- Closes a flat robot joint motor round its spinning rotor, and carries the electronics behind it. z = 0 is the unit's mounting face, front positive.
- Front housing: 99 mm outside, meets at z −2.5. Nine M2.5 screws on 94 mm, every 36°, none at −y. Its spigot is 89.45 mm, with 92 mm lobes midway between screws, to z −5.5.
- Rotor: 88.6 mm, z −8.2 to −29.3, 1,800 rpm.
- Rotor bearing 6 × 13 × 5, front face z −28.2, free to slide; a 12.7 mm wave washer, 0.8 high, sits behind. A 10.8 mm pinion must pass through.
- Encoder-wheel bearing 3 × 7 × 3 at x = 11, rear face z −35.
- Circuit board at z −41: M2 at radius 35, 36° from the x axis. Rear cover, 77 mm bore: M2.5 at radius 35, 24° from it.
- Three 1.6 mm leads and one of 1 mm pass the rotor at −y, and must lift out sideways. Their centre lines run at y −46.7 and turn inward at both ends: on a 4.8 mm radius forward of z −9.55, and on 5.5 mm behind z −32.9.
- Side cover over the leads: a strip 17.8 mm wide, inner face at y −47.5, with four M2 screws at x ±6, z −6 and −32.
- Needed: 1,500 a year.

The rotor bearing must lie true to the housing's spigot, so bore and bearing seat are turned together in a 6061 cup. The mill then cuts the rest, and the shell is anodised with both bearing seats masked: a 10 µm coat grows outward by half its thickness, and would take 0.01 mm off each seat's diameter, all the play that the rotor bearing has.

The 89.5 mm bore leaves 0.45 mm round the rotor. Scallops thin the wall to 1.5 mm between the screw ribs and make room for the spigot's lobes. The floor is 1.5 mm thick; one raised boss carries both bearing seats. The 13.01 mm rotor seat lets the outer ring slide, and the 11.2 mm hole behind it passes the pinion.

Four 6 mm posts on the back take board and cover screws, and their 76.85 mm outside centres the cover.

At −y a channel 8 mm wide runs outside the wall, open to the outside so that plugged leads can be laid in. At least 0.85 mm of metal stays between it and the rotor's space, except in the last 0.6 mm before the notch, where the floor's rounding thins it to 0.25 mm. A notch lets the leads through at the front and ends at z −7.8, ahead of the rotor. A flat, 18 mm wide, seats a flush strip over them.

The leads turn inward over both ends of the channel's floor. Sharp edges would stand in the 1.6 mm leads' path by 0.09 mm at the notch and 0.18 mm at the rear face; there the leads could chafe through to the case. So the floor is rounded to a 0.6 mm radius at the notch and 1 mm at the rear face, which clears the leads by 0.09 and 0.13 mm. At the rear, 0.6 mm would clear them by less than 0.02 mm.

CAD program (CadQuery, mm):

```python
"""Shell."""

from math import cos, dist, radians, sin
import cadquery as cq

TAP_DRILL = {2: 1.6, 2.5: 2.05, 3: 2.5, 4: 3.3, 6: 5.0}
BEARING_GRIP = 0.01
SLIP = 0.02
COVER_PLAY = 0.15
LEAD_IN = 0.3
EDGE = 0.2
ROTOR_BEARING = (6, 13, 5)  # 686
WHEEL_BEARING = (3, 7, 3)  # 683
WAVE_FITTED = 0.8
CASE_D = 99
LEAD_ANGLE = 270
SEAM_Z = -2.5
PLACES = 10
RIM_M = 2.5
RIM_R = 47
POCKET_ANGLES = [LEAD_ANGLE + k * 360 / PLACES for k in range(PLACES)]
RIM_ANGLES = POCKET_ANGLES[1:]  # the leads take the tenth screw's place
SHELL_BORE, SHELL_END_Z, FLOOR_Z = 89.5, -35, -33.5
SCALLOP_R, SCALLOP_W = 43, 10  # the wall is 1.5 thick between the screw ribs
SCALLOP_SPANS = [(a + (18 if k == 0 else 8), a + 360 / PLACES - (18 if k == PLACES - 1 else 8)) for k, a in enumerate(POCKET_ANGLES)]
RIM_THREAD = (7, 8.5)  # thread and drill depth
ISLAND_W, ISLAND_Z = 17, -30  # bearing boss on the floor
ROTOR_BEARING_Z, ROTOR_LIP_D, WHEEL_LIP_D = -28.2, 11.2, 5.5  # the shell lifts off over the encoder pinion
STRIP_W = 18
STRIP_SEAT = 47.5
STRIP_M = 2
STRIP_THREAD = 4.2
STRIP_SCREWS = [(x, z) for x in (-6, 6) for z in (-6, -32)]
CHANNEL_W, CHANNEL_FLOOR = 8, 45.6  # open to the outside and at both ends, so that plugged leads are laid into it
NOTCH_Z, NOTCH_FLOOR = -7.8, 43.8  # the leads' way out ends ahead of the rotor; milled from the front, so that its end is straight
NOTCH_ROUND, REAR_ROUND = 0.6, 1  # on the ends of the channel's floor, where the leads turn inward
POST_ANGLES, POST_W, POST_BORE, POST_Z = (30, 150, 210, 330), 15, 64, -41
POST_SCREW_R, POST_THREAD = 35, (5, 6.5)
BOARD_SCREW_ANGLES, COVER_SCREW_ANGLES = (36, 144, 216, 324), (24, 156, 204, 336)
SMALL_M = 2
SHAFT_END_Z = ROTOR_BEARING_Z - ROTOR_BEARING[2]
ENCODER_MODULE = 0.4
PINION_TEETH = 25
WHEEL_TEETH = 30
WHEEL_X = ENCODER_MODULE * (PINION_TEETH + WHEEL_TEETH) / 2
WAVE_LEAD = 0.5
COVER_D = 80
COVER_BORE = 77
COVER_M = 2.5


def polar(r, angle):
    return r * cos(radians(angle)), r * sin(radians(angle))


def circle_of(r, angles):
    return [polar(r, a) for a in angles]


def chamfered(profile):
    """A turned profile's (diameter, z) points; a third number chamfers that corner."""
    points = []
    for k, (d, z, *size) in enumerate(profile):
        if not size:
            points.append((d, z))
            continue
        for other in (profile[k - 1], profile[(k + 1) % len(profile)]):
            share = size[0] / dist((d / 2, z), (other[0] / 2, other[1]))
            points.append((d + (other[0] - d) * share, z + (other[1] - z) * share))
    return points


def section(profile):
    """The half section of a turned piece."""
    return cq.Workplane("XZ").polyline([(d / 2, z) for d, z in chamfered(profile)]).close()


def at_face(points, z, way=1):
    """Places for holes that go in from the face at z; way 1 looks to the front, -1 to the rear."""
    plane = cq.Plane(origin=(0, 0, z), xDir=(1, 0, 0), normal=(0, 0, way))
    return cq.Workplane(plane).pushPoints([(x, way * y) for x, y in points])


def tapped_hole(places, m, thread, drilled):
    """A thread at its major diameter, and the tap drill's hole beyond it."""
    threads = places.circle(m / 2).extrude(-thread)
    drills = places.circle(TAP_DRILL[m] / 2).extrude(-drilled)
    return threads.union(drills)


def scallop(start, end):
    """An arc-shaped slot with round ends, from the floor to the seam."""
    inner, outer = SCALLOP_R - SCALLOP_W / 2, SCALLOP_R + SCALLOP_W / 2
    middle = (start + end) / 2
    (x0, y0), (x1, y1) = polar(SCALLOP_R, start), polar(SCALLOP_R, end)
    (dx0, dy0), (dx1, dy1) = polar(SCALLOP_W / 2, start - 90), polar(SCALLOP_W / 2, end + 90)
    return (
        cq.Workplane("XY", origin=(0, 0, FLOOR_Z))
        .moveTo(*polar(inner, start))
        .threePointArc(polar(inner, middle), polar(inner, end))
        .threePointArc((x1 + dx1, y1 + dy1), polar(outer, end))
        .threePointArc(polar(outer, middle), polar(outer, start))
        .threePointArc((x0 + dx0, y0 + dy0), polar(inner, start))
        .close()
        .extrude(SEAM_Z - FLOOR_Z)
    )


ROTOR_SEAT, WAVE_Z = ROTOR_BEARING[1] + SLIP / 2, SHAFT_END_Z - WAVE_FITTED  # H7: the outer ring slides on its wave washer
SHELL_INSIDE = [
    (SHELL_BORE, SEAM_Z, LEAD_IN), (SHELL_BORE, ISLAND_Z), (ROTOR_SEAT, ISLAND_Z, WAVE_LEAD), (ROTOR_SEAT, WAVE_Z), (ROTOR_LIP_D, WAVE_Z)]
SHELL_REAR_BORE = [(ROTOR_LIP_D, SHELL_END_Z), (POST_BORE, SHELL_END_Z), (POST_BORE, POST_Z)]
SHELL_REAR = [(COVER_BORE - COVER_PLAY, POST_Z, LEAD_IN), (COVER_BORE - COVER_PLAY, SHELL_END_Z), (CASE_D, SHELL_END_Z, LEAD_IN)]
SHELL_FRONT = [(CASE_D, SEAM_Z, EDGE)]

shell = section(SHELL_INSIDE + SHELL_REAR_BORE + SHELL_REAR + SHELL_FRONT).revolve(360, (0, 0, 0), (0, 1, 0))

# Floor round the bearing boss, and scallops between the screw ribs
island = (
    cq.Workplane("XY", origin=(0, 0, FLOOR_Z))
    .center(WHEEL_X / 2, 0)
    .slot2D(WHEEL_X + ISLAND_W, ISLAND_W)
    .extrude(SEAM_Z - FLOOR_Z)
)
pocket = cq.Workplane("XY", origin=(0, 0, FLOOR_Z)).circle(SHELL_BORE / 2).extrude(SEAM_Z - FLOOR_Z).cut(island)
for start, end in SCALLOP_SPANS:
    pocket = pocket.union(scallop(start, end))
shell = shell.cut(pocket)
shell = shell.cut(tapped_hole(at_face(circle_of(RIM_R, RIM_ANGLES), SEAM_Z), RIM_M, *RIM_THREAD))

# Four posts carry the board and pilot the cover
gaps = cq.Workplane("XY", origin=(0, 0, POST_Z)).circle(COVER_D / 2).extrude(SHELL_END_Z - POST_Z)
for angle in POST_ANGLES:
    post = (
        cq.Workplane("XY", origin=(0, 0, POST_Z))
        .box(COVER_D, POST_W, SHELL_END_Z - POST_Z, centered=(False, True, False))
        .rotate((0, 0, 0), (0, 0, 1), angle)
    )
    gaps = gaps.cut(post)
shell = shell.cut(gaps)
shell = shell.cut(tapped_hole(at_face(circle_of(POST_SCREW_R, BOARD_SCREW_ANGLES), POST_Z, -1), SMALL_M, *POST_THREAD))
shell = shell.cut(tapped_hole(at_face(circle_of(POST_SCREW_R, COVER_SCREW_ANGLES), POST_Z, -1), COVER_M, *POST_THREAD))

rear = cq.Workplane(cq.Plane(origin=(0, 0, SHELL_END_Z), xDir=(1, 0, 0), normal=(0, 0, -1)))
shell = (
    shell.copyWorkplane(rear)
    .pushPoints([(WHEEL_X, 0)])
    .cboreHole(WHEEL_LIP_D, WHEEL_BEARING[1] - BEARING_GRIP, WHEEL_BEARING[2], ISLAND_Z - SHELL_END_Z)
)
shell = (
    shell.copyWorkplane(rear)
    .pushPoints([(WHEEL_X, 0)])
    .cskHole(WHEEL_LIP_D, WHEEL_BEARING[1] + 2 * LEAD_IN, 90, WHEEL_BEARING[2])
)

# Seat of the side cover
side = cq.Workplane("XZ", origin=(0, -STRIP_SEAT, 0))  # looks out at the side cover; its y is the case's z
shell = shell.cut(side.rect(STRIP_W, CASE_D).extrude(CASE_D / 2 - STRIP_SEAT))

# The lead channel and the notch that passes over the leads, seen along x; the floor between is rounded at both ends
channel = (
    cq.Workplane("YZ", origin=(-CHANNEL_W / 2, 0, 0))
    .polyline([
        (-CASE_D / 2, POST_Z), (-NOTCH_FLOOR, POST_Z), (-NOTCH_FLOOR, SHELL_END_Z), (-CHANNEL_FLOOR, SHELL_END_Z),
        (-CHANNEL_FLOOR, NOTCH_Z), (-NOTCH_FLOOR, NOTCH_Z), (-NOTCH_FLOOR, 0), (-CASE_D / 2, 0)])
    .close()
    .extrude(CHANNEL_W)
)
for end_z, size in ((NOTCH_Z, NOTCH_ROUND), (SHELL_END_Z, REAR_ROUND)):
    channel = channel.edges(cq.selectors.NearestToPointSelector((0, -CHANNEL_FLOOR, end_z))).fillet(size)
shell = shell.cut(channel)
shell = shell.cut(tapped_hole(side.pushPoints(STRIP_SCREWS), STRIP_M, STRIP_THREAD, STRIP_THREAD + 0.8))

result = shell
```
